- Needed: 300 a year, for the turning base joint of a robot, which swings ±170°.
- Job: hold the upper ends of two cable sleeves under the turret, and keep a rubber lead clamp from dropping out of its seat.
- Datum: base axis and the turret's underside, angles from the rear.
- Turret: four M5 threads, at radii 128 and 148, at ±22°.
- Sleeves: each ends in a grommet for a 28 mm hole in 3 mm sheet, at radius 138, ±33°, 25 mm below the turret, facing along the circle.
- Lead clamp: flush with the underside, 84 mm long across the rear and 26 mm wide, centred at radius 128. Its leads fill the middle 70 mm.
- Room: radius 117 to 158, and 45 mm downwards.
- Pull: about 20 N along each sleeve. Dry, some dust.

Two upright eyes and a flat fixing face suggest one bent sheet. The grommets set its thickness at 3 mm. DC01 bends cleanly to the 3 mm inner radius and is zinc plated afterwards.

The flat part is a piece of a ring, out to radius 155, which leaves 3 mm to the room's limit. At each end a 34 mm wide tab turns down 42 mm, with its 28 mm hole centred 25 mm below the turret. The 20 N pull bends the tab's root by 20 × 25 / (34 × 3² / 6) = 10 MPa.

A notch 80 mm wide frees the leads. It is 4 mm shorter than the clamp, so the sheet laps 2 mm under each of the clamp's ends and holds it up. Behind the notch a narrow strip joins both halves, so the two eyes keep their spacing. Four 5.5 mm holes take the screws.

CAD program (CadQuery, mm):

```python
"""Cable hanger, drawn upside down: z = 0 is the turret's underside and +z points down. The base axis is z, and the rear is toward -x."""

import math
import cadquery as cq

CLEAR = {3: 3.4, 4: 4.5, 5: 5.5, 6: 6.6, 8: 9, 10: 11, 12: 13.5, 16: 18}


def polar(r, degrees):
    a = math.radians(degrees)
    return r * math.cos(a), r * math.sin(a)


LOOP_R = 138
TAB_TURN, TAB_W, TAB_T, TAB_BEND, TAB_HOLE, TAB_EYE = 33, 34, 3, 3, 28, 25  # the tabs that hold the sleeves' ends: degrees from the rear, their sizes, and the height of the hole
HANGER_SCREWS = [polar(r, 180 + a) for r in (128, 148) for a in (-22, 22)]
HANGER_GAP = (-141, 80)  # for the leads: how far from the axis it reaches, and its width

outside = TAB_BEND + TAB_T
high = TAB_EYE + TAB_W / 2


def rear_sector(wide):
    """The piece of a ring, so wide, that lies behind the roots of the tabs."""
    (r1, x1, y1), (r2, x2, y2) = (
        (math.hypot(r, outside), *polar(math.hypot(r, outside), 180 - TAB_TURN + math.degrees(math.atan2(outside, r))))
        for r in (LOOP_R + wide / 2, LOOP_R - wide / 2)
    )
    return (
        cq.Workplane("XY")
        .moveTo(x1, y1)
        .threePointArc((-r1, 0), (x1, -y1))
        .lineTo(x2, -y2)
        .threePointArc((-r2, 0), (x2, y2))
        .close()
        .extrude(TAB_T)
    )


def bent_tab():
    """The tab on the +y side, with its bend and the hole for a grommet."""
    middle = math.sqrt(0.5)
    tab = (
        cq.Workplane("YZ", origin=(LOOP_R, 0, 0))
        .moveTo(outside, 0)
        .threePointArc((outside - outside * middle, outside - outside * middle), (0, outside))
        .lineTo(0, high)
        .lineTo(TAB_T, high)
        .lineTo(TAB_T, outside)
        .threePointArc((outside - TAB_BEND * middle, outside - TAB_BEND * middle), (outside, TAB_T))
        .close()
        .extrude(TAB_W / 2, both=True)
    )
    eye = cq.Workplane("XZ", origin=(LOOP_R, 0, TAB_EYE)).circle(TAB_HOLE / 2).extrude(-TAB_T)
    return tab.cut(eye).rotate((0, 0, 0), (0, 0, 1), 180 - TAB_TURN)


gap = cq.Workplane("XY").rect(-2 * HANGER_GAP[0], HANGER_GAP[1]).extrude(TAB_T).edges("|Z").fillet(4)
screw_holes = cq.Workplane("XY").pushPoints(HANGER_SCREWS).circle(CLEAR[5] / 2).extrude(TAB_T)
tab = bent_tab()

result = rear_sector(TAB_W).cut(gap).cut(screw_holes).union(tab).union(tab.mirror("XZ"))
```
